A spring in a brace's ankle joint lifts the toes between steps, and this part passes its force to the foot. It slides in a 6.8 mm bore parallel to the shin, 14.5 mm behind the pivot. Below it a 3 mm steel ear on the foot tilts through 20°, pushing it up by 4.7 mm, from 4.7 mm below the pivot's height to level with it. The coil spring is 6.5 mm outside and 4.1 mm inside. It is held between this part and a set screw whose end stands 34 mm above the pivot, and it needs 31.7 mm of length when the toes are up. At full toe drop the part must meet the set screw and stop the foot; heel strike then puts about 1.2 kN through it. The yearly need is 80.

One turned piece can do three jobs here: follow the ear, guide the spring and act as the end stop.

The head is 6.6 mm across and 7 mm long, which guides it in the 6.8 mm bore. Its lower edge is rounded to 2 mm, because the ear slides and tilts under it and would catch a sharp corner. The stem starts at the head's upper face, 7 mm up, so that the round runs in to a flat 2.6 mm across. A stem drawn down through the head would leave a sharp-edged disc, 3.8 mm across and 0.09 mm proud of the round, and the tilted ear would ride on that edge. The head's upper face seats the spring.

A 3.8 mm stem runs up inside the coils with 0.15 mm of room all round and keeps the spring straight. The whole pin is 34 mm long. With the toes up its end stands 4.7 mm short of the set screw, and at full toe drop they touch, so the spring is never crushed solid. Turning the screw down by those 4.7 mm makes the ankle rigid.

At heel strike the stem carries 1,200 N on 11.3 mm², or 106 MPa, and the flat under the head bears on the ear with the same force on 5.3 mm², or 226 MPa. Both are easy for 42CrMo4. The pin is blackened.

CAD program (build123d, mm):

```python
"""Ankle pin. z = 0 is its lower end, which is level with the ankle's pivot at full toe drop."""

from build123d import *

STOP_D = 6.6
SPRING_PIN_L = 34
SPRING_PIN_HEAD = 7
SPRING_PIN_STEM = 3.8
SPRING_PIN_NOSE = 2
EDGE = 0.3
ON_BASE = (Align.CENTER, Align.CENTER, Align.MIN)

with BuildPart() as pin:
    Cylinder(STOP_D / 2, SPRING_PIN_HEAD, align=ON_BASE)
    fillet(pin.edges().sort_by(Axis.Z)[0], SPRING_PIN_NOSE)
    with Locations((0, 0, SPRING_PIN_HEAD)):  # the stem starts on the head, and leaves the round below whole
        Cylinder(SPRING_PIN_STEM / 2, SPRING_PIN_L - SPRING_PIN_HEAD, align=ON_BASE)
    chamfer(pin.edges().sort_by(Axis.Z)[-1], EDGE)

result = pin.part
```
